- Guards the shoulder of a pool robot's shell where it brushes steps, ledges and ladders at 0.23 m/s.
- Two per robot, 40,000 a year.
- Coordinates in mm from the robot's middle on the pool floor: x right, y back, z up.
- The shell here is a cone about the upright line x 0, y 140. Its radius is 186 at z 80, and it leans inward by 7.5 degrees.
- Lower down, a ball of 199.5 radius about x 0, y 0, z 82 stands farther out than the cone and takes over: at y 71, below z 180. Near y 82, z 223 the cone already rounds off into the dome above, with a radius of 6.
- A 3.2 hole runs through the shell along x, at y 71, z 212. A 2.9 × 13 screw's head seats inside at x 150.
- The carrying handle swings past outside; stay within x 180.
- No gap at the shell that could catch a swimmer's finger or a hose.
- Sun, chlorine and salt.

A guard that slides along obstacles should have no edge to hook on. Half of a turned drop does that: a round head of 15.5 mm radius tapers to a 3 mm tip below, 67.5 mm long in all. It leans 11 degrees to follow the shell and stands about 18 mm proud of it. Its outermost point is near x 172, clear of the handle.

The back edge is cut to the shell's own outside, cone, ball and rounding alike, so it closes against the surface all round. That same surface serves as the mould's parting. The boss and its hole need the mould to open along x, and because the drop leans, a plain one would fall in again at the top of its head by up to 0.3 mm behind x 157, outside and in the hollow, and catch in the mould. So both surfaces are trimmed round their edge, and run back to the shell with 1 degree of draft. This takes about 0.4 mm off the top of the head and leaves a blunt crease there, where the surface turns by some 14 degrees: nothing that could hook.

The drop is hollow with 2 mm walls, which avoids a thick lump that would sink in cooling. One boss inside, 6 mm across at the shell, takes the screw from within the shell, with about 9 mm of thread. Nothing shows outside.

Injection moulded ASA keeps its colour in the sun.

CAD program (CadQuery, mm):

```python
"""Bumper mirrored."""

import math
import cadquery as cq

DRAFT = 1
SMALL, PILOT = 2.9, 2.3  # thread-forming screw
RIM_Z, DOME_TOP = 80, 266
DOME_ARCS = ((162, 53), (270, 88))  # radius, and the slope at which each arc of the middle line ends
CROWN_R, CROWN_TILT = 820, 32
LOBE_Y, LOBE_R, LOBE_LEAN = -140, 186, 7.5
WAIST_Z, WAIST_R = 82, 199.5
SHELL_EDGE_R = 6
BUMPER_AT, BUMPER_R, BUMPER_TIP_R, BUMPER_LONG, BUMPER_LEAN = (157, -71, 212), 15.5, 3, 52, 11


def tan(angle):
    return math.tan(math.radians(angle))


def polar(radius, angle, centre=(0, 0)):
    return (
        centre[0] + radius * math.cos(math.radians(angle)),
        centre[1] + radius * math.sin(math.radians(angle)),
    )


def peg(at, way, d, length, draft=DRAFT):
    """A round pin that starts with diameter d and narrows along its way."""
    cone = cq.Solid.makeCone(d / 2, d / 2 - length * tan(draft), length, cq.Vector(*at), cq.Vector(*way))
    return cq.Workplane(obj=cone)


UP = (0, 0, 1)
OUT = (1, 0, 0)


def dome():
    """The front dome: two tangent arcs, swept across the robot on a large radius."""
    (top_r, bend), (low_r, end) = DOME_ARCS
    top = (0, DOME_TOP - top_r)
    low = polar(top_r - low_r, 90 + bend, top)
    axis_start = polar(top_r - CROWN_R, 90 + CROWN_TILT, top)
    axis_end = polar(1, 180 + CROWN_TILT, axis_start)
    return (
        cq.Workplane("YZ")
        .moveTo(*polar(top_r, 90 - 15, top))
        .threePointArc(polar(top_r, 90 + (bend - 15) / 2, top), polar(top_r, 90 + bend, top))
        .threePointArc(polar(low_r, 90 + (bend + end) / 2, low), polar(low_r, 90 + end, low))
        .lineTo(-100, 0)
        .lineTo(50, 0)
        .close()
        .revolve(36, axis_start, axis_end)
        .rotate((0, *axis_start), (0, *axis_end), -18)
    )


def lobe():
    return peg(
        (0, LOBE_Y, RIM_Z - 10), UP, 2 * (LOBE_R + 10 * tan(LOBE_LEAN)), 210, LOBE_LEAN
    ).rotate((0, LOBE_Y, 0), (0, LOBE_Y, 1), -90)


def waist():
    return cq.Workplane(origin=(0, 0, WAIST_Z)).sphere(WAIST_R)


def hull():
    """The shell's body above the waist. The guard is drawn and cut here, at y -71, and mirrored to y 71 at the end."""
    return (
        dome()
        .intersect(lobe())
        .faces("%TORUS")
        .edges("%BSPLINE")
        .filter(lambda edge: abs(edge.positionAt(0.5).x) > 50)
        .fillet(SHELL_EDGE_R)
    )


def teardrop(depth=0):
    """Half a turned drop, on a drafted skirt that runs back into the shell."""
    plane = cq.Plane(BUMPER_AT, (0, 1, 0), (polar(1, BUMPER_LEAN)[0], 0, polar(1, BUMPER_LEAN)[1]))
    low = BUMPER_TIP_R - BUMPER_LONG
    slope = math.degrees(math.asin((BUMPER_R - BUMPER_TIP_R) / -low))

    def points(less):
        head, tip = BUMPER_R - less, BUMPER_TIP_R - less
        return head, tip, polar(head, -slope), polar(tip, -slope, (0, low)), polar(tip, -50, (0, low))

    def side(less):
        head, tip, neck, foot, toe = points(less)
        return (
            cq.Workplane(plane)
            .moveTo(0, head)
            .threePointArc((head, 0), neck)
            .lineTo(*foot)
            .threePointArc(toe, (0, low - tip))
        )

    def outline(less):
        head, tip, neck, foot, toe = points(less)
        return (
            side(less)
            .threePointArc((-toe[0], toe[1]), (-foot[0], foot[1]))
            .lineTo(-neck[0], neck[1])
            .threePointArc((-head, 0), (0, head))
            .close()
            .val()
        )

    drop = side(depth).close().revolve(180, (0, 0), (0, -1))
    skirt = cq.Solid.makeLoft(
        [outline(depth), outline(depth - 0.7).translate(cq.Vector(-22, 0, 0))], True
    )
    whole = drop.union(cq.Workplane(obj=skirt))
    # The mould opens along x. Untrimmed, the leaning head would fall in again behind its middle.
    trim = cq.Solid.makeLoft(
        [outline(depth + 0.1 + x * tan(DRAFT)).translate(cq.Vector(x, 0, 0)) for x in (20, -20)], True
    )
    return cq.Workplane(obj=trim).intersect(whole)


def make_bumper():
    x, y, z = BUMPER_AT
    return (
        teardrop()
        .cut(teardrop(2))
        .union(peg((x - 8, y, z), OUT, 2 * SMALL, 30, -1).intersect(teardrop(1)))
        .cut(peg((x - 8, y, z), OUT, PILOT + 0.2, 22, 0.5))
        .cut(hull())
        .cut(waist())
    )


result = make_bumper().mirror("XZ")
```
